- Job: bearing for the arm pivot of a tin toy, trapped where the front and back body shells meet. 60,000 a year.
- Datum: inner face of the shells' side wall. The wall is 0.25 mm thick, and half-round notches in the two shells form a 4.6 mm hole.
- Pivot: a 3.0 mm steel pin turning by hand, dry. It widens to 4.2 mm at 3.7 mm inward of the datum.
- Spring: inside diameter 4.5 mm, pressing outward on the bush with 5.6 N. It needs centring.
- The arm's face ends up 0.70 mm outward of the datum. It rests on the front shell's wall, which laps over the outside of the back shell's wall with 0.2 mm between them. The arm's face has an edge rounded to 1 mm.
- Assembly: pin, spring, bush and arm come as one loose unit, with the spring already pulling arm and bush together. The shells' walls then slide in sideways between them, so there must be a way in.

A dry, slow steel pin runs well in PA6, and moulding gives all the steps in one shot.

The flange is 8.4 mm across and 1 mm thick. It spreads the spring's 5.6 N on the inside of both shells and can't pass the 4.6 mm hole. Behind it a 4.4 mm pilot, 1.5 mm long, centres the spring and ends 1.2 mm short of the pin's wide part. The bore is 3.1 mm.

Assembly decides the outer side. A nose, 4.4 mm across and 0.4 mm long, holds the arm off the flange while the unit is loose. That leaves a gap wider than the 0.25 mm wall of the back shell, which goes in first. The front shell's lap then rides in over the arm's rounded edge and pushes the arm out by the last 0.3 mm. The flange's edge is coned, 1 mm wide and 0.5 mm high, so that the wall rides up on it instead of butting against it. Once fitted, the nose lies in the notches and stays 0.3 mm short of the arm's face, so it takes no part in the friction.

The part in FreeCAD (millimetres):

```python
"""Shoulder bush. The spring presses its flange, z = 0, on the inside of both shells; a cone leads their walls in, and the nose lies in their notches."""

import FreeCAD as App
import Part
from FreeCAD import Vector

STUD_NECK_D = 3
BUSH_D, BUSH_FLANGE_D, BUSH_FLANGE_T, BUSH_CONE, BUSH_PILOT_L = 4.4, 8.4, 1, (1, 0.5), 1.5
BUSH_NOSE_L = 0.4  # on the loose arm it holds a gap open for the shell's wall
PIVOT_PLAY = 0.1


def turned(profile):
    """A piece revolved about z from its outline in (r, z)."""
    points = [Vector(x, 0, z) for x, z in profile]
    face = Part.Face(Part.makePolygon(points + points[:1]))
    return face.revolve(Vector(0, 0, 0), Vector(0, 0, 1), 360)


bore, r, flange, (cone_w, cone_h) = (STUD_NECK_D + PIVOT_PLAY) / 2, BUSH_D / 2, BUSH_FLANGE_D / 2, BUSH_CONE
back, end = -BUSH_FLANGE_T, -BUSH_FLANGE_T - BUSH_PILOT_L
pilot = [(bore, end + 0.2), (bore + 0.15, end), (r - 0.1, end), (r, back)]

result = turned(pilot + [(flange, back), (flange, -cone_h), (flange - cone_w, 0), (r, 0), (r, BUSH_NOSE_L), (bore, BUSH_NOSE_L)])
Part.show(result)
```
